Design the front upper cover of a robot's base, 2,000 a year, for indoor use with daily wiping and spilt drinks. The datum is the robot's centre on the floor, y rearward, z up, in mm.

It rests on two posts with 16 mm faces at (±168, −120), z = 261, where M6 lid screws pass through 10 mm split sleeves. A 3 mm lid, 382 x 346 with 36 mm corners, its front and back bowed to a radius of 750 mm, must lie flush at z = 270. The battery, 200 mm wide and 150 mm long, and its 198 mm long clamp bar lift out through the middle; circuit boards start at y = −104.

The lower skirt ends at z = 108, 478 wide, its front bowed to the same 750 mm radius, with its nose at y = −240. A rear cover meets this one at y = 60. Uprights rise beyond x = ±217, between y = 25 and 95. A laser scanner at (0, −190) needs just over 180° of view between z = 109 and 140. A depth camera 90 wide pokes out above it, up to z = 196.

A curved cover with a recess, sensor openings and this volume suits injection moulding, in ABS with 3 mm walls. The sides lean in from 478 mm wide at the bottom to 408 mm at the top, so they release from the mould by themselves.

The lower edge is at z = 109, 1 mm above the skirt. Both sensor openings run out through that edge, so the mould needs no slides. The scanner's slot reaches back to y = −176, 14 mm behind the scan axis. The camera's window is 96 mm wide, its top is at z = 200, and its sides lean 3° where the mould halves shut on each other.

On top, a 6 mm recess takes the lid and leaves 3 mm for a gasket. The hatch is 240 mm wide and ends at y = −102, short of the boards. A lip 2 mm high round it holds back water that gets past the gasket. But on both sides the 0.4 mm seam to the rear cover cuts through rim, recess floor and lip, and if left open it lets spilt drink run into the base. So a strip of soft waterproof tape 20 mm wide closes each seam before the lid goes on. It runs from the hatch's edge over lip and floor, up over the rim and down to the upright, and is pressed into every corner. At 0.2 mm or less it is thin enough for the gasket to seal over it. It must be renewed whenever a cover comes off. The sleeve holes are 9.9 mm, so the split sleeves grip.

CAD program (build123d, mm):

```python
"""Front hood."""

import functools
import math
from build123d import *

WALL = 3  # moulded ABS
DRAFT = 1
SHUT_OFF = 3  # lean of the edges at which the halves of a mould shut on each other
SEAM = 0.4  # gap between covers; on top, waterproof tape closes it from the hatch to the uprights
BOW_R = 750  # front and back of the base, seen from above
SKIRT_ROWS = [(30, 241, 256, 95), (55, 240.4, 255, 95), (80, 239.8, 251.5, 95), (97, 239.4, 246, 94), (108, 239, 240, 92)]  # height, half width, nose, corner radius
HOOD_ROWS = [(109, 239, 237, 90), (150, 238, 230.5, 80), (200, 236, 219, 68), (235, 230, 208, 60), (258, 218, 197, 54), (270, 204, 186, 48)]  # the cover rests on its posts, 1 clear of the skirt
SKIRT_TOP = SKIRT_ROWS[-1][0]
BASE_TOP = HOOD_ROWS[-1][0]
SCAN_SLOT_TOP, SCAN_SLOT_Y = 140, -176
DEPTH_WINDOW_W, DEPTH_WINDOW_TOP = 96, 200
HOOD_SLOT_X, HOOD_SLOT_W = 215, 88  # for the uprights
LID_PLAN = (191, 173, 36)
LID_RECESS = 6
HATCH_W, HATCH_L, HATCH_R, HATCH_LIP = 240, 204, 20, 2  # it ends short of the boards
LID_POST_X = 168
LID_POST_Y = 120
LIMITER_HOLE = 9.9
NOTCH_X, NOTCH_Y, NOTCH_W, NOTCH_DEPTH = 70, 165, 30, 10  # two in the rear rim: fingers lift the lid there, and spills run off
ARCH_Y = 60
SIDES = (-1, 1)
FAR = 700  # reach of a cut that goes right through


def tan(degrees):
    return math.tan(math.radians(degrees))


def sin(degrees):
    return math.sin(math.radians(degrees))


def cos(degrees):
    return math.cos(math.radians(degrees))


def level(z):
    return Plane.XY.offset(z)


def across(y):
    """Drawn in x and z, facing forward."""
    return Plane.XZ.offset(-y)


def along(x):
    """Drawn in y and z, facing right."""
    return Plane.YZ.offset(x)


def outline(*corners):
    """A closed outline through (u, v) or (u, v, corner radius)."""
    with BuildSketch() as shape:
        with BuildLine():
            Polyline(*[c[:2] for c in corners], close=True)
        make_face()
        for u, v, radius in (c for c in corners if len(c) > 2 and c[2]):
            fillet(shape.vertices().sort_by_distance((u, v, 0))[0], radius)
    face = shape.sketch.face()
    return face if face.normal_at().Z > 0 else -face


def both_sides(*corners):
    """The corners of a right half, and their mirror images."""
    return [*corners, *[(-c[0], *c[1:]) for c in reversed(corners)]]


def plan(half, nose, corner):
    """The base seen from above: straight sides, bowed ends, round corners."""
    x = half - corner
    lean = math.degrees(math.asin(x / (BOW_R - corner)))
    y = nose - BOW_R + (BOW_R - corner) * cos(lean)
    bow = (x + corner * sin(lean), y + corner * cos(lean))
    with BuildSketch() as shape:
        with BuildLine():
            for s in SIDES:
                Line((s * half, -s * y), (s * half, s * y))
                RadiusArc((s * half, s * y), (s * bow[0], s * bow[1]), -corner)
                ThreePointArc((s * bow[0], s * bow[1]), (0, s * nose), (-s * bow[0], s * bow[1]))
                RadiusArc((-s * bow[0], s * bow[1]), (-s * half, s * y), -corner)
        make_face()
    return shape.sketch.face()


def inset_rows(rows, inset):
    """The rows of a body that lies inset inside another, measured square to its skin."""
    out = []
    for k, (z, half, nose, corner) in enumerate(rows):
        low, high = rows[max(k - 1, 0)], rows[min(k + 1, len(rows) - 1)]
        drop = inset * (k / (len(rows) - 1)) ** 4
        leans = [math.atan2(low[i] - high[i], high[0] - low[0]) for i in (1, 2)]
        dx, dy = [(inset - drop * math.sin(a)) / math.cos(a) for a in leans]
        out.append((z - drop - (k == 0) * (inset > 0), half - dx, nose - dy, corner - inset))
    return out


@functools.cache
def hood_body(inset=0):
    recess = [size + 0.5 + inset for size in LID_PLAN]
    with BuildPart() as body:
        loft([level(z) * plan(*size) for z, *size in inset_rows(HOOD_ROWS, inset)])
        if inset >= 0:
            loft([level(BASE_TOP - LID_RECESS - inset) * plan(*recess), level(BASE_TOP + 1) * plan(*[size + 1.5 for size in recess])], mode=Mode.SUBTRACT)
            with BuildSketch(level(BASE_TOP - NOTCH_DEPTH - inset)):
                with Locations(*[(s * NOTCH_X, NOTCH_Y + NOTCH_W) for s in SIDES]):
                    RectangleRounded(NOTCH_W + 2 * inset, 2 * (NOTCH_W + inset), 5 + inset)
            extrude(amount=NOTCH_DEPTH + inset + 1, taper=-3, mode=Mode.SUBTRACT)
    return body.part


def arch_way(width, top, bottom, corner=8):
    """A window that is open at its lower end, with draft."""
    return outline(*both_sides((width / 2 + (top - bottom) * tan(SHUT_OFF), bottom), (width / 2, top, corner)))


def upright_slots():
    """They widen downward, so that the mould can open."""
    with BuildPart() as slots:
        with BuildSketch(level(BASE_TOP + 1)):
            with Locations(*[(s * (HOOD_SLOT_X + FAR / 4), ARCH_Y) for s in SIDES]):
                Rectangle(FAR / 2, HOOD_SLOT_W)
        extrude(amount=BASE_TOP - SKIRT_TOP + 5, dir=(0, 0, -1), taper=-SHUT_OFF)
    return slots.part


def sensor_windows():
    """The scanner's slot, and the depth camera's window over it."""
    slot = outline((SCAN_SLOT_Y + 6, SKIRT_TOP - 2), (SCAN_SLOT_Y, SCAN_SLOT_TOP, 12), (-FAR, SCAN_SLOT_TOP), (-FAR, SKIRT_TOP - 2))
    with BuildPart() as windows:
        extrude(along(0) * slot, amount=FAR, both=True)
        extrude(across(SCAN_SLOT_Y) * arch_way(DEPTH_WINDOW_W, DEPTH_WINDOW_TOP, SKIRT_TOP), amount=FAR / 2)
    return windows.part


def hood_half(way):
    """The part of the hood ahead of (-1) or behind (1) the uprights."""
    floor = BASE_TOP - LID_RECESS - WALL - 1
    with BuildPart() as hood:
        add(hood_body())
        add(hood_body(WALL), mode=Mode.SUBTRACT)
        with BuildSketch(level(BASE_TOP - LID_RECESS)):  # a lip round the hatch
            RectangleRounded(HATCH_W + 2 * HATCH_LIP, HATCH_L + 2 * HATCH_LIP, HATCH_R + HATCH_LIP)
            RectangleRounded(HATCH_W, HATCH_L, HATCH_R, mode=Mode.SUBTRACT)
        extrude(amount=HATCH_LIP, taper=3)
        split(bisect_by=Plane((0, ARCH_Y + way * SEAM / 2, BASE_TOP - LID_RECESS), z_dir=(0, way, tan(DRAFT))))
        add(upright_slots(), mode=Mode.SUBTRACT)
        with BuildSketch(level(floor)):
            RectangleRounded(HATCH_W, HATCH_L, HATCH_R)
            with GridLocations(2 * LID_POST_X, 2 * LID_POST_Y, 2, 2):
                Circle(LIMITER_HOLE / 2)
        extrude(amount=LID_RECESS, mode=Mode.SUBTRACT)
    return hood.part


with BuildPart() as hood:
    add(hood_half(-1))
    add(sensor_windows(), mode=Mode.SUBTRACT)

result = hood.part
```
